- Seals a flat hatch on an upright wall against 0.055 MPa of river or sea water.
- Datum: centre of the opening, which is 310 × 240 mm with 30 mm corners.
- Round it lies a steel shim 3.04 mm thick, with a window of 332 × 262 mm and 41 mm corners. The hatch is drawn down until it meets the shim. Shim and seal are bonded to the seat on the wall with marine adhesive, so they stay there when the hatch is opened.
- The seal must stay inside the window, and must not bulge into the opening when squeezed.
- Some of the hatches are opened daily, with oily gloves.
- Quantity: 16 a year, and spares.

The shim sets the squeeze, so the rubber only has to be the right amount thicker. NBR sheet of 4 mm closes to 3.04 mm, or 24%. That seals without needing a great force, and NBR stands oil.

The band is 8 mm wide. Its outer edge fits the shim's window, 332 × 262 mm, which places it while the adhesive sets. The water comes from outside and pushes the band inward, off the shim, with 0.055 × 3.04 = 0.17 N on each mm of its length. The squeeze holds it: at about 1 MPa over 8 mm, and a friction of only 0.1, its two faces grip with 1.6 N per mm. Rubber keeps its volume, so the band spreads to about 10.5 mm when closed. I leave 3 mm between its inner edge and the opening, and the bulge of 2.5 mm stays on the seat.

It is cut in one piece from sheet. A cord would need a joint, and the joint would be the first place to leak.

The part in FreeCAD (millimetres):

```python
"""Hatch gasket."""

import FreeCAD as App
import Part
from FreeCAD import Vector

GASKET = 4
GASKET_W = 8
GASKET_ROOM = 3
HATCH_L = 400
HATCH_H = 330


def pad(length, width, r, t):
    block = Part.makeBox(length, width, t, Vector(-length / 2, -width / 2, 0))
    corners = [e for e in block.Edges if e.BoundBox.ZLength > t / 2]
    return block.makeFillet(r, corners)


def hatch_opening(gap, t):
    return pad(HATCH_L - 90 + 2 * gap, HATCH_H - 90 + 2 * gap, 30 + gap, t)


result = hatch_opening(GASKET_ROOM + GASKET_W, GASKET).cut(hatch_opening(GASKET_ROOM, GASKET))
Part.show(result)
```
